A small drone is switched on by a tactile switch on its circuit board, deep under the roof, and this part brings the switch to the owner's fingertip. Heights count from the top of the switch's plunger, which is 2.5 mm across, stands free for 9 mm, and moves 0.2 mm at 1.6 N; the roof above has a round hole, 6.25 mm at its narrowest, in a guide whose underside is at 1.9 mm, and its outer skin slopes down to the rear: it is at 5.0 mm over the plunger, about 5.4 mm at the hole's front edge and 4.7 mm at its rear edge. The part must stay with the board when the roof is lifted off, must not come out through the hole, and must still be felt above the skin when pressed; we need 100,000 a year.

The button has to belong to the switch, not to the roof, so it is a cap pressed onto the plunger. Its bore is 2.6 mm on a 2.5 mm plunger, with a 0.3 mm lead-in, and grips by three pointed ribs at its upper end, 0.1 mm high and 1.5 mm long; a small shoulder at the bore's end takes the finger's force onto the plunger's top. A plain bore of 2.45 mm would grip too hard: over a length of 2.7 mm, 0.05 mm of interference in ABS presses with about 16 MPa on 21 mm² of plunger, which at a friction of 0.3 takes about 100 N to push on, all of it through a switch of a kind that seldom stands more than 50 N. The ribs are crushed by 0.05 mm, to flats 0.1 mm wide and up to 0.45 mm² in all; at three times the yield stress of ABS, 45 MPa, and the same friction, that takes about 18 N. A tenth of this grip would still hold a cap of 0.2 g when the roof is lifted off.

The top stands 5.4 mm above the plunger: 0.4 mm proud of the skin in the middle, about level with it in front and 0.7 mm proud behind. Pressed by 0.2 mm, it dips about 0.2 mm below the skin in front, but is still felt in the middle and behind, where it stands 0.2 and 0.5 mm proud. The upper part is 5.9 mm across and has 0.17 mm of room all round in the hole. A flange 8 mm across lies 0.4 mm under the guide and cannot pass the hole.

It is moulded in ABS and parted at the top of the flange. A core continues above the plunger's seat and leaves a 1.1 mm top, which avoids a solid plug that would sink. The ribs run up to that seat, so that the core draws out downward, and their lower ends slope, so that the plunger crushes them and doesn't shave them.

The part in CadQuery (millimetres):

```python
"""Power button. A cap that is pressed onto the switch's plunger, so it stays with the main board when the upper shell is off.
Heights count from the drone's own zero: the top of the plunger is at z = 55."""

import cadquery as cq

THIN = 1.1
BOARD_Z = 42.0
BOARD_T = 1.0
BUTTON_D = 5.9
BUTTON_GRIP = 3.0
BUTTON_PLAY = 0.1  # of the bore on the plunger, between the ribs
CRUSH_RIB = (0.1, 1.5)  # height, length
BUTTON_FLANGE = (4.0, 55.4, 56.5)
SWITCH_H = 12.0
PLUNGER_D = 2.5

seat, (rim, low, high), bore, top = BOARD_Z + BOARD_T + SWITCH_H, BUTTON_FLANGE, (PLUNGER_D + BUTTON_PLAY) / 2, 60.4
mouth = seat - BUTTON_GRIP
rib_h, rib_l = CRUSH_RIB

cap = (
    cq.Workplane("XZ")
    .polyline([(0, top - THIN), (0.9, top - THIN), (0.95, seat), (bore, seat), (bore, mouth + 0.3), (bore + 0.3, mouth), (2.3, mouth), (2.36, low), (rim, low), (rim, high), (BUTTON_D / 2, high),
               (BUTTON_D / 2 - 0.06, top - 0.4), (BUTTON_D / 2 - 0.5, top), (0, top)])
    .close()
    .revolve(360, (0, 0), (0, 1))
)

# Pointed ribs that the plunger crushes, from the seat down, and the slope at their lower ends
rib = cq.Workplane("XY").polyline([(0, 0), (0.2, -0.2), (0.2, 0.2)]).close().extrude(rib_l + 0.1)
ribs = (
    cq.Workplane("XY", origin=(0, 0, seat - rib_l))
    .polarArray(bore - rib_h, 90, 360, 3)
    .eachpoint(rib.val(), useLocalCoordinates=True)
)
slope = cq.Solid.makeCone(bore - 0.01, bore - rib_h - 0.05, 0.5, pnt=cq.Vector(0, 0, seat - rib_l - 0.1))

result = cap.union(ribs).cut(cq.Workplane(obj=slope))
```
